Everything that steers on a model race car sits on one plate, 1 mm above the chassis, and one is needed a year. From the pivot's axis, x to the rear, it takes a hub with a Ø6.5 spigot and three M2.5 screws on a 6.5 mm radius, one of them at the rear; wheel mounts screwed down at x 8, 34 and 42 mm to each side, which end at x 11.5 and 47.5 out; and a hinge block, 18 wide, with screws at x -35, 5 to each side. The motors' cans fill x -28 to -4 from 18 mm outward, with terminals in to 15.6; hinge ears pass 9.3 mm from the centre line ahead of x -27.5 and must land on the plate behind it, and a stop pushes on the rear edge, 28 mm out, with 240 N against up to 4 N·m from the hinge block.

The motors leave room for a T. A crossbar from x -3 to 11.5 carries the wheel mounts behind the cans, and a spine 30 mm wide runs forward between the terminals, 0.6 mm clear of them.

At x -27.5 the spine narrows to 18 mm, the hinge block's width. The ears pass it with 0.3 mm on each side, and their heels land on the wider part.

The plate is 2 mm phenolic laminate, routed in one outline. The stop's push bends the bar edgewise beside the spine: 240 x 13 / 70 = 45 MPa, which laminate bears. If the narrow spine took the hinge block's 4 N·m alone, it would see about 63 MPa across the block's two countersunk holes.

With 1 mm to the chassis, no screw head may stand out below. All nine Ø2.9 holes are countersunk from underneath, 1.35 mm deep. The Ø6.5 hole centres the hub.

The model, in OpenSCAD:

```openscad
// Carrier plate.

$fn = 96;
eps = 0.01;

SIDES = [-1, 1];  // left, right
FRAME_T = 2;
CLEAR = 2.9;  // M2.5 clearance holes
CSK_D = 5.6;  // M2.5 ISO 10642 heads
FRONT_FACE_Y = 47.5;
BLOCK_X0 = 4.5;
BLOCK_X1 = 11.5;
BRACE_X = (BLOCK_X0 + BLOCK_X1) / 2;
BRACE_HOLES = [5.5, 13.5];  // in from the outer face
STRIP_X = -35.5;
STRIP_W = 8;
HUB_SPIGOT_D = 6.5;
HUB_SCREW_R = 6.5;
HUB_SCREWS = [for (a = [0, 120, 240]) HUB_SCREW_R * [cos(a), sin(a)]];
SPINE_HALF = 15;
SPINE_X = -27.5;
CARRIER_BAR_X = -3;
ROOT_HALF = 9;
ROOT_X0 = STRIP_X - STRIP_W / 2;
CARRIER_OUTLINE = [
    [ROOT_X0, ROOT_HALF, 1],
    [SPINE_X, ROOT_HALF, 1.6],
    [SPINE_X, SPINE_HALF, 1],
    [CARRIER_BAR_X, SPINE_HALF, 2],
    [CARRIER_BAR_X, FRONT_FACE_Y, 1],
    [BLOCK_X1, FRONT_FACE_Y, 1]
];
ROOT_BLOCK_SCREWS = [for (s = SIDES) [-35, s * 5]];

// Points of the arc that rounds a square corner c between its neighbours.
function corner_arc(before, c, after, r) =
    let (
        u = (before - c) / norm(before - c),
        v = (after - c) / norm(after - c),
        steps = $fn / 4
    )
    [for (i = [0 : steps])
        let (t = 90 * i / steps)
        c + r * (u * (1 - sin(t)) + v * (1 - cos(t)))];

// A plate's outline, symmetric about x, from its corners on the +y side: x, y, corner radius.
module outline(half) {
    corners = concat(
        [for (c = half) [c[0], -c[1], c[2]]],
        [for (i = [len(half) - 1 : -1 : 0]) half[i]]
    );
    n = len(corners);
    xy = [for (c = corners) [c[0], c[1]]];
    polygon([
        for (i = [0 : n - 1])
            each corner_arc(xy[(i + n - 1) % n], xy[i], xy[(i + 1) % n], corners[i][2])
    ]);
}

// Through hole with a 90 degree countersink in the underside.
module countersunk_hole(d, head_d) {
    translate([0, 0, -eps])
        cylinder(d = d, h = FRAME_T + 2 * eps);
    translate([0, 0, -eps])
        cylinder(r1 = head_d / 2 + eps, r2 = d / 2, h = (head_d - d) / 2 + eps);
}

function brace_screws(x, face_y) =
    [for (s = SIDES, inward = BRACE_HOLES) [x + BRACE_X, s * (face_y - inward)]];

FRONT_BRACE_SCREWS = brace_screws(0, FRONT_FACE_Y);
CARRIER_SUNK = concat(HUB_SCREWS, ROOT_BLOCK_SCREWS, FRONT_BRACE_SCREWS);

difference() {
    linear_extrude(FRAME_T)
        outline(CARRIER_OUTLINE);
    translate([0, 0, -eps])
        cylinder(d = HUB_SPIGOT_D, h = FRAME_T + 2 * eps);
    for (p = CARRIER_SUNK)
        translate(p)
            countersunk_hole(CLEAR, CSK_D);
}
```
